Between a rotary table and the wafer chuck's foot lies a plate that also holds the table's bearing. Heights count from a plane 7 mm above the bearing's outer ring, about the axis of rotation. That ring is 65 mm across outside and 50 inside. The rotor round it ends at -0.2 mm and has M4 threads at radius 44, at 20° and every 90° on. A cap 47 mm across, fixed to the still inner ring, reaches up to -3. The chuck's foot, 105 mm across, turns by hand on the plane at +8, about a pilot of 39.96 mm that dips 5 mm. Three M4 shoulder screws hold it at radius 42, at 65°, 185° and 305°. A clamp block needs two M3 threads 59 mm out along 160°, 7.5 mm to either side. The chuck and its load weigh 90 N. Build 60 a year.

The plate has two jobs, so it is milled from one aluminium block: an 8 mm plate with a ring under it. The ring is 7 mm deep, 64.9 mm outside and 57 inside. It enters the rotor's bore, presses only on the bearing's outer ring and clears the still cap by 5 mm all round. Because the rotor's face lies 0.2 mm lower, the four M4 screws clamp the bearing before plate and rotor can meet.

The chuck's foot slides over the top face. The screw heads are therefore sunk 4.4 mm, which leaves 3.6 mm under them.

A 40 mm bore gives the foot's pilot 0.04 mm of play. The threads for shoulder screws and clamp block go right through, for the full 8 mm. The plate is 130 mm square, so the clamp's threads, outside the foot, keep about 5.5 mm of metal to the nearest edge.

CAD program (OpenSCAD, mm):

```openscad
// Theta plate.

$fn = 96;

HEAD_SINK = 0.4;  // a cap head lies this far under the face
FOOT_H = 50;
BASE_T = 20;
BASE_TOP = FOOT_H + BASE_T;
BLOCK_H = 17;
BAR_Z = BASE_TOP + BLOCK_H;
BAR_T = 6;
DECK_Z = BAR_Z + BAR_T + BLOCK_H;
DECK_T = 16;
FINE_T = 8;
FINE_GAP = 8.5;
FINE_X_Z = DECK_Z + DECK_T;
FINE_Y_Z = FINE_X_Z + FINE_GAP + FINE_T;
THETA_Z = FINE_Y_Z + FINE_GAP + FINE_T;
THETA_BASE_T = 22;
ROTOR_H = 22;
THETA_PLATE_W = 130;
THETA_PLATE_T = 8;
ROTOR_Z = THETA_Z + THETA_BASE_T + 1;
THETA_PLATE_Z = ROTOR_Z + ROTOR_H;
THETA_RING = [40, 65, 10];  // bore, outer diameter, width
THETA_RING_Z = 187;
THETA_PLATE_R = 44;
THETA_PLATE_ANGLES = [20, 110, 200, 290];
CHUCK_PILOT = 40;
CHUCK_FOOT_R = 42;
CHUCK_FOOT_ANGLES = [65, 185, 305];
COUPLING_ANGLE = 160;
COUPLING_BLOCK_SCREWS = [[59, -7.5], [59, 7.5]];

M4 = 4;
M4_CLEAR = 4.5;
M4_HEAD = 8;

seat = THETA_RING[1];
width = THETA_RING[2];
eps = 0.01;

module plate() {
    linear_extrude(THETA_PLATE_T)
        offset(r = 3) offset(delta = -3)
            square(THETA_PLATE_W, center = true);
}

module clamp_ring() {
    low = THETA_RING_Z + width - THETA_PLATE_Z;
    translate([0, 0, low])
        linear_extrude(-low + eps)
            difference() {
                circle(d = seat - 0.1);
                circle(d = seat - 8);
            }
}

// A hole through the plate.
module drill(d) {
    translate([0, 0, -eps])
        cylinder(d = d, h = THETA_PLATE_T + 2 * eps);
}

module counterbore() {
    sink = M4 + HEAD_SINK;
    drill(M4_CLEAR);
    translate([0, 0, THETA_PLATE_T - sink])
        cylinder(d = M4_HEAD, h = sink + eps);
}

module polar(r, angles) {
    for (angle = angles)
        rotate([0, 0, angle])
            translate([r, 0, 0])
                children();
}

union() {
    difference() {
        plate();
        polar(THETA_PLATE_R, THETA_PLATE_ANGLES) counterbore();
        drill(CHUCK_PILOT);
        polar(CHUCK_FOOT_R, CHUCK_FOOT_ANGLES) drill(4);
        rotate([0, 0, COUPLING_ANGLE])
            for (at = COUPLING_BLOCK_SCREWS)
                translate(at) drill(3);
    }
    clamp_ring();  // clamps the bearing's outer ring
}
```
